In a robot that sucks up water, a fan hangs under a plate and draws damp air from a tank through a pipe, and this part seals the joint between them. The fan's flat top is 108 mm across with a 36 mm inlet in the middle. Above it, on the same axis, the pipe (40 mm outside, 36 mm inside) ends level with the plate's underside, as does the 58 mm flange around it, in a 64 mm hole; the tank may sit up to 3 mm off centre. Three spacers of 8 mm diameter, evenly spaced at 44 mm radius, hold fan and plate 3 mm apart. Suction reaches 10 kPa, the fan vibrates, and 1,000 are needed a year.

The seal must bear on a pipe end, a flange and a plate that are only roughly level, and must stay tight while the fan vibrates. Soft closed-cell foam does both, and holds the suction. It is cut from 4 mm sheet on a steel-rule die, with all its holes in one stroke.

The spacers squeeze it from 4 to 3 mm, a quarter. That closes small steps without loading the screws much.

It covers the fan's whole 108 mm top. The wide ring still reaches past the 64 mm hole when the tank sits 3 mm off centre. Its bore is 36 mm, as wide as the inlet, so it does not choke the air. A centred pipe stands on the foam with its 2 mm wall; off centre, the flange round it still seals. Three 8 mm holes fit round the spacers and centre the gasket.

CAD program (FreeCAD, mm):

```python
"""Fan gasket. Closed-cell foam, squeezed by a quarter down to three spacers."""

from math import cos, radians, sin

import FreeCAD as App
import Part
from FreeCAD import Vector


def circle_of(radius, count, start=0, centre=(0, 0)):
    turns = [radians(start + 360 * k / count) for k in range(count)]
    return [(centre[0] + radius * cos(a), centre[1] + radius * sin(a)) for a in turns]


FAN_D = 108
FAN_SCREWS = circle_of(44, 3, 60)
PIPE_D = 40
FAN_GASKET_T = 4
FAN_SPACER_D = 8


def at_z(points, z):
    """Places at the points of a plane, z above it."""
    return [Vector(x, y, z) for x, y in points]


def holes(shape, places, d, depth):
    return shape.cut([Part.makeCylinder(d / 2, depth, place) for place in places])


def tube(d, bore, length):
    return Part.makeCylinder(d / 2, length).cut(Part.makeCylinder(bore / 2, length))


gasket = tube(FAN_D, PIPE_D - 4, FAN_GASKET_T)
gasket = holes(gasket, at_z(FAN_SCREWS, 0), FAN_SPACER_D, FAN_GASKET_T)

result = gasket
Part.show(result)
```
